An oil tank 700 mm long, 400 wide and 270 deep hangs beneath two square arms, each 50 mm wide, that stick out from a truck's side. Each arm crosses the tank's width and has two M8 threads in its underside, 450 mm apart and centred on the tank, and one piece per arm must join the tank's steel top to them. Full, the tank weighs about 90 kg, and road shocks reach three times that; it must come down for cleaning, and 20 pieces are needed a year.

The threads lie 25 mm outside the tank's walls, so a flat strap across the top can carry it, and its screws go in from below beside the tank, with room for a socket.

A shock puts 90 x 9.81 x 3 / 4 = 660 N on each screw. Over the 25 mm of overhang that bends the strap with 17 N m. At 50 x 6 mm its section modulus is 300 mm³, so the stress is 55 MPa, well within mild steel.

The strap is as wide as the arm and 490 mm long, which leaves 20 mm from the centre of each 9 mm hole to the end. It is laser-cut and welded to the tank's lid right out to both side walls, because the load comes up through these and not through the middle of the top.

The model, in build123d:

```python
"""Tank strap."""

from functools import cache
from build123d import *

BEARER = 50
TANK = (700, 400, 270)
TANK_Y = 640
TANK_SCREWS = (415, 865)
CLEAR = {3: 3.4, 4: 4.5, 5: 5.5, 6: 6.6, 8: 9, 10: 11, 12: 13.5, 16: 17.5, 20: 22}


def panel(width, height, radius=0, at=((0, 0),), on=Plane.XY, wall=0):
    """Rectangles with round corners; with a wall, the section of a tube."""
    with BuildSketch(on) as sketch:
        with Locations(*at):
            RectangleRounded(width, height, radius) if radius else Rectangle(width, height)
            if wall:
                RectangleRounded(width - 2 * wall, height - 2 * wall, radius - wall, mode=Mode.SUBTRACT)
    return sketch.sketch


def disc(diameter, at=((0, 0),), on=Plane.XY, bore=0):
    with BuildSketch(on) as sketch:
        with Locations(*at):
            Circle(diameter / 2)
            if bore:
                Circle(bore / 2, mode=Mode.SUBTRACT)
    return sketch.sketch


def cut(sketch, depth=None):
    """Through everything, or so deep under the sketch."""
    extrude(sketch, -depth if depth else 6000, both=not depth, mode=Mode.SUBTRACT)


def holes(diameter, at=((0, 0),), on=Plane.XY, depth=None):
    cut(disc(diameter, at, on), depth)


@cache
def make_tank_strap():
    with BuildPart() as part:
        extrude(panel(BEARER, TANK[1] + 90, 8), 6)
        holes(CLEAR[8], [(0, y - TANK_Y) for y in TANK_SCREWS])
    return part.part


result = make_tank_strap()
```
